At the kink of a research aircraft's wing, formed plastic skins end and aluminium ones begin. This rib closes the plastic side. It stands back to back with a second rib, glued to it, that closes the other. Two a year, one to each wing.

Use x from the centreline, y aft of the nose and z from the chord plane. The second rib's face is at x 1,259.6. That rib has a window for cables, 160 by 35 mm, centred at y 1,245 and z 66. The plastic skins end at x 1,259.4, and their inner faces are at z 91 and 38 at the crest, y 1,225, closing slightly fore and aft. The lower one also rises outboard, by about 0.15 mm per mm. A spar fitting fills the section ahead of y 1,112 and behind y 1,362.

Cables up to 5 mm thick cross at z 79, between y 1,260 and 1,310.

Twisting of the outer wing puts up to 8 N/mm of shear along each skin, and the rib has to pass it on.

The rib passes shear from skin to skin through glue, so its edge width matters most. At 5 mm thick, 8 N/mm becomes 1.6 MPa in the glue line. That is a fair load for an elastic adhesive, and one I would test.

It is a flat plate of 6061-T6, cut by laser. Both edges follow the skins' inner faces with a small gap. They are cut square, so over the sloping lower skin the gap grows from 0.05 mm outboard to about 0.8 mm inboard. Glue in such a wedge is loaded most where it is thinnest: its outboard edge would carry about 5.5 times the average of 1.6 MPa, or 9 MPa, and an elastic adhesive can tear at that. Before gluing, both edges must be filed to the skins' slopes, off their outboard side only, until each gap is even, about 0.8 mm at the lower skin. The model still has both edges square. The test piece needs the same gap. The rib runs from y 1,126 to 1,354, which clears the spar fitting at both ends.

One window, 160 by 35 mm with rounded corners, lets the cables through. It is centred at z 66, because the cables run high. This leaves a strip of only about 5 mm above the window at its rear end, the thinnest place in the rib. The second rib, glued to its face, backs it up there with a strip of about 7 mm over its own window.

The cables reach z 81.5, only 2 mm under the window's top edge at z 83.5, and bare metal there can chafe them through in flight. The strip above is too thin to cut the window higher. So the edge is deburred, and once the two ribs are glued together, one nylon strip 1 mm thick is glued round the inside of both windows, before the cables are laid. It stands 1 mm proud of the pair on each side, so that no cable meets a rib's edge, and its ends meet at the bottom, away from the cables. That leaves them 1 mm of clearance, and if they shake they touch only nylon.

CAD program (build123d, mm):

```python
"""Kink rib, drawn flat: x here is the brief's y, y is its z, and z = 0 is its x 1,257, the middle of the plate."""

import math
from build123d import *

TOP, BELLY = FACES = 1, -1
AFT = (0, 1, 0)
EDGE_FIT = 0.05
SLOT_PLAY = 0.2
SWEEP = 32
CHORD = 610
TAN, COS, SIN = (f(math.radians(SWEEP)) for f in (math.tan, math.cos, math.sin))
APEX_Y = 210  # where the leading edges would meet
JOINT_X = 485
KINK_X = 1260
WING_Z = 62
KINK_Y = APEX_Y + TAN * KINK_X
EDGE_HALF = 1.5  # half the thickness of a trailing edge
BODY_LENGTH, TAIL_SWEEP, TAIL_ROUND = 2286, 22, 20
NOSE_SLOPE, NOSE_ROUND, GLOVE_BLEND = 2.1, 160, 30
SHELL_WALL = 3.4
BODY_ROWS = {  # x, height, y of the crest, fullness ahead of it, hollowness behind it
    TOP: [(0, 188, 1050, 2.3, 1.7), (120, 184, 1060, 2.4, 1.8), (240, 167, 1080, 2.5, 2.0), (360, 141, 1105, 2.4, 2.2),
          (485, 122, 1130, 2.4, 2.5), (600, 114, 1150, 2.4, 2.7)],
    BELLY: [(0, 225, 940, 2.9, 1.5), (120, 220, 955, 2.9, 1.5), (240, 192, 1000, 2.4, 1.6), (360, 130, 1050, 2.2, 1.8),
            (485, 85, 1100, 2.4, 2.0), (600, 70, 1140, 2.4, 2.2)],
}
PANEL_WALL = 2.7
ROOT_RIB_X, WING_RIB_T, SCREWED_RIB_T = 596, 5, 8
INNER_RIBS = {  # x, from y, to y
    "Root nose rib": (ROOT_RIB_X, 620, 928), "Root box rib": (ROOT_RIB_X, 1000, 1478), "Root aft rib": (ROOT_RIB_X, 1503, 1754),
    "Mid nose rib": (900, 800, 984), "Mid box rib": (900, 1004, 1176), "Aft box rib": (1020, 1265, 1488),
    "Splice rib": (1080, 1068, 1256), "Kink rib": (1257, 1126, 1354)}
KINK_WINDOW = (1245, WING_Z + 4, 160, 35)  # deburred, then lined with 1 mm of nylon against chafing
ROW_PITCH = 30
RIB_ROW_Y = 1525
RIB_ROW_COUNT = 8
NORMAL_CHORD = CHORD * COS
SKIN_FRONT = 70
SKIN_REAR = 385
SKIN_REAR_H = 15.5
CREST_N = 195
CREST_H = {TOP: 32, BELLY: 27}
SKIN_R = {f: ((SKIN_REAR - CREST_N) ** 2 + (h - SKIN_REAR_H) ** 2) / (2 * (h - SKIN_REAR_H)) for f, h in CREST_H.items()}


def blend(rows, x):
    """The values of a table at x, on a smooth curve through its rows."""
    k = max([0, *(i for i in range(len(rows) - 1) if rows[i][0] <= x)])
    a, b, c, d = rows[max(k - 1, 0)], rows[k], rows[k + 1], rows[min(k + 2, len(rows) - 1)]
    step = c[0] - b[0]
    t = (x - b[0]) / step
    return [(1 + 2 * t) * (1 - t) ** 2 * b[i] + t * t * (3 - 2 * t) * c[i]
            + step * t * (1 - t) * ((1 - t) * (c[i] - a[i]) / (c[0] - a[0]) - t * (d[i] - b[i]) / (d[0] - b[0])) for i in range(1, len(b))]


def body_edges(x):
    """Leading and trailing edge of the centrebody: the forebody runs into the wing's glove."""
    forebody, glove = math.hypot(NOSE_SLOPE * x, NOSE_ROUND) - NOSE_ROUND, APEX_Y + TAN * math.hypot(x, TAIL_ROUND)
    tail = BODY_LENGTH - math.tan(math.radians(TAIL_SWEEP)) * (math.hypot(x, TAIL_ROUND) - TAIL_ROUND)
    return (forebody + glove - math.hypot(forebody - glove, GLOVE_BLEND)) / 2, tail


def body_zone(x, s, face):
    """y and z of the centrebody at the fraction s of its chord."""
    front, rear = body_edges(x)
    rows = BODY_ROWS[face]
    height, crest, full, hollow = blend([(-rows[1][0], *rows[1][1:]), *rows], abs(x))
    y = front + s * (rear - front)
    if y < crest:
        return y, face * height * math.sqrt(max(1 - ((crest - y) / (crest - front)) ** full, 0))
    v = (y - crest) / (rear - crest)
    return y, face * (height * (1 - hollow * v ** 2 + (hollow - 1) * v ** 3) + EDGE_HALF * v ** 2)


def aerofoil(n, face):
    """Height of the outer wing's section: a round nose, the arc of the skin, and a wedge."""
    radius = SKIN_R[face]
    if n > SKIN_REAR:
        return SKIN_REAR_H + (EDGE_HALF - SKIN_REAR_H) * (n - SKIN_REAR) / (NORMAL_CHORD - SKIN_REAR)
    if n >= SKIN_FRONT:
        return CREST_H[face] - radius + math.sqrt(radius ** 2 - (n - CREST_N) ** 2)
    height, rise, k = aerofoil(SKIN_FRONT, face), SKIN_FRONT * (CREST_N - SKIN_FRONT) / radius, max(n, 0) / SKIN_FRONT
    return 2 * (height - rise) * math.sqrt(k) + (2 * rise - height) * k


def panel_zone(x, s, face):
    """y and z of the inner wing, ruled from the body's side to the kink."""
    k = (abs(x) - JOINT_X) / (KINK_X - JOINT_X)
    root, kink = body_zone(JOINT_X, s, face), (KINK_Y + s * CHORD, WING_Z + face * aerofoil(s * NORMAL_CHORD, face))
    return tuple(a + k * (b - a) for a, b in zip(root, kink))


def skin(x, y, face, zone=None):
    """z of the skin over a point of the plan, and its outward normal."""
    zone = zone or (body_zone if abs(x) <= JOINT_X else panel_zone)

    def height(x, y):
        front, rear = zone(x, 0, face)[0], zone(x, 1, face)[0]
        return zone(x, (y - front) / (rear - front), face)[1]

    normal = Vector(height(x - 0.5, y) - height(x + 0.5, y), height(x, y - 0.5) - height(x, y + 0.5), 1)
    return height(x, y), normal.normalized() * face


def skin_z(x, y, face, depth=0, zone=None):
    z, normal = skin(x, y, face, zone)
    return z - depth / normal.Z


def inside_z(x, y, face, lining=0):
    """Where a frame or rib ends: just clear of the inside of the skin, or of what lines it."""
    return skin_z(x, y, face, (SHELL_WALL if abs(x) <= JOINT_X else PANEL_WALL) + lining + EDGE_FIT)


def seat(point, axis, across=None):
    return Location(Plane(origin=point, z_dir=axis, x_dir=across))


def steps(start, end, count):
    return [start + (end - start) * k / count for k in range(count + 1)]


def bores(places, diameter, depth, above=0):
    """Holes that go in at each place, against its z."""
    return [place * Solid.make_cylinder(diameter / 2, depth + above, Plane.XY.offset(-depth)) for place in places]


def plate(outline, thickness, windows=(), slots=(), holes=()):
    """A flat piece about z = 0, with round-cornered windows and square slots (x, y, w, h), and holes (x, y, d)."""
    with BuildPart() as part:
        with BuildSketch():
            add(outline)
            for x, y, w, h in windows:
                with Locations((x, y)):
                    RectangleRounded(w, h, min(w, h) / 3, mode=Mode.SUBTRACT)
            for x, y, w, h in slots:
                with Locations((x, y)):
                    Rectangle(w + SLOT_PLAY, h + SLOT_PLAY, mode=Mode.SUBTRACT)
            for x, y, d in holes:
                with Locations((x, y)):
                    Circle(d / 2, mode=Mode.SUBTRACT)
        extrude(amount=thickness / 2, both=True)
    return part.part


def room(plan, u, thickness, face, lining=0):
    """How far a plate that stands on plan(u, w) can reach toward the skin."""
    return face * min(face * inside_z(*plan(u, w), face, lining) for w in (-thickness / 2, thickness / 2))


def web(plan, start, end, thickness, top=None, bottom=None, tabs=(), top_lining=0):
    """The outline of an upright plate between the skins, or up to a straight top or bottom."""
    stations = steps(start, end, max(round((end - start) / 20), 6))
    with BuildSketch() as sketch:
        with BuildLine():
            rims = []
            for face, level in ((TOP, top), (BELLY, bottom)):
                if level is None:
                    rims.append(Spline(*[(u, room(plan, u, thickness, face, top_lining if face == TOP else 0)) for u in stations]))
                else:
                    rims.append(Line((start, level), (end, level)))
            for t in (0, 1):
                Line(rims[0] @ t, rims[1] @ t)
        make_face()
        for x, y, w, h in tabs:
            with Locations((x, y)):
                Rectangle(w, h)
    return sketch.sketch


def lengthwise(x):
    return lambda u, w: (x + w, u)


def aft_of(way):
    return Vector(-way.Y, way.X)


def edge_screw(x, y, way, d=4):
    """Through the upper skin into the edge of the plate that runs that way below it."""
    z, normal = skin(x, y, TOP)
    lean = normal.dot(aft_of(way))
    return seat((x, y, z + 0.95 * d * abs(lean)), normal - aft_of(way) * lean)


RIB_ROW = [edge_screw(ROOT_RIB_X, RIB_ROW_Y + k * ROW_PITCH, Vector(AFT)) for k in range(RIB_ROW_COUNT)]


def rib_windows(name):
    x, start, end = INNER_RIBS[name]
    count = max(round((end - start) / 150), 1)
    pitch = (end - start - 30) / count
    windows = []
    for y in (start + 15 + (k + 0.5) * pitch for k in range(count)):
        high, low = (face * min(face * inside_z(x, y + d, face) for d in (-pitch / 3, pitch / 3)) for face in FACES)
        windows.append((round(y), round((high + low) / 2), round(pitch - 20), round((high - low) * 0.6)))
    return [KINK_WINDOW] if name == "Kink rib" else windows


name = "Kink rib"

x, start, end = INNER_RIBS[name]
with BuildPart() as part:
    thickness = SCREWED_RIB_T if name == "Root aft rib" else WING_RIB_T
    add(plate(web(lengthwise(x), start, end, thickness), thickness, rib_windows(name)))
    if name == "Root aft rib":
        add(bores([Plane.YZ.offset(x).location.inverse() * screw for screw in RIB_ROW], 4, 15), mode=Mode.SUBTRACT)

result = part.part
```
